Five places on a feed wagon need a fixed point for an M12 jack bolt: four push the bearings of a conveyor belt's drums outward, and one pushes a gearmotor's plate to tighten a roller chain. One part is to serve all five, so 300 a year are needed.

- It stands on a flat stainless face, on which the pushed part also slides.
- The pushed parts are 16 mm thick (bearing feet) and 20 mm thick (motor plate); the bolt must meet their edge squarely.
- An M12 lock nut, 18 mm across flats, must turn freely above the face.
- Worst load: 13.8 kN along the bolt, if the motor's own bolts slip at the drive's peak.
- Wet, acid dust.

The bolt's height is squeezed from both sides. The nut's corners need 10.4 mm above the face, and the bearing feet are only 16 mm thick. I put the thread 12 mm up: the nut clears the bare face by 1.6 mm and the bolt still meets the foot's edge.

The lug is a 30 × 50 mm block cut from 15 mm plate of 304, which welds to the stainless faces. Fifteen millimetres gives the M12 thread 1.25 diameters of hold, and leaves 18 mm from the hole's centre to the free edge.

The load tips it about its foot: 13.8 kN × 12 mm = 166 Nm. On a foot 50 mm wide and 15 mm thick, its bevel filled by the weld, that is 88 MPa. The 50 mm also gives a long weld on both sides. The block is the same to the left and right of the bolt, so it fits all five places.

On the nut's side a plain weld would be in the nut's way: a 4 mm fillet stands 2.4 mm higher than the 1.6 mm gap under the nut's corners, so the nut couldn't turn against the lug. The foot's 50 mm edge on that side therefore has a 4 mm bevel at 45°, and the weld that fills it is ground flush with the lug's side. The other side, which the load pulls on, keeps its fillet. The bevel ends 2 mm from the thread, so an M12 tap is run through after welding. The lug is welded on with the bevel toward the nut in all five places.

The part in FreeCAD (millimetres):

```python
"""Jack lug, drawn lying down: the bolt runs along z through the origin, and the foot that is welded on is the face at x = -12."""

import FreeCAD as App
import Part
from FreeCAD import Vector

JACK_LUG_T = 15
JACK_OFF = 12
JACK_BEVEL = 4  # for a flush weld on the nut's side

piece = Part.makeBox(30, 50, JACK_LUG_T, Vector(-JACK_OFF, -25, 0))
bevel_mid = Vector(-JACK_OFF, 0, JACK_LUG_T)
bevel_edges = [e for e in piece.Edges if e.CenterOfMass.distanceToPoint(bevel_mid) < 0.001]
piece = piece.makeChamfer(JACK_BEVEL, bevel_edges)  # the nut turns on the face at z = 15
piece = piece.cut(Part.makeCylinder(12 / 2, JACK_LUG_T))

result = piece
Part.show(result)
```
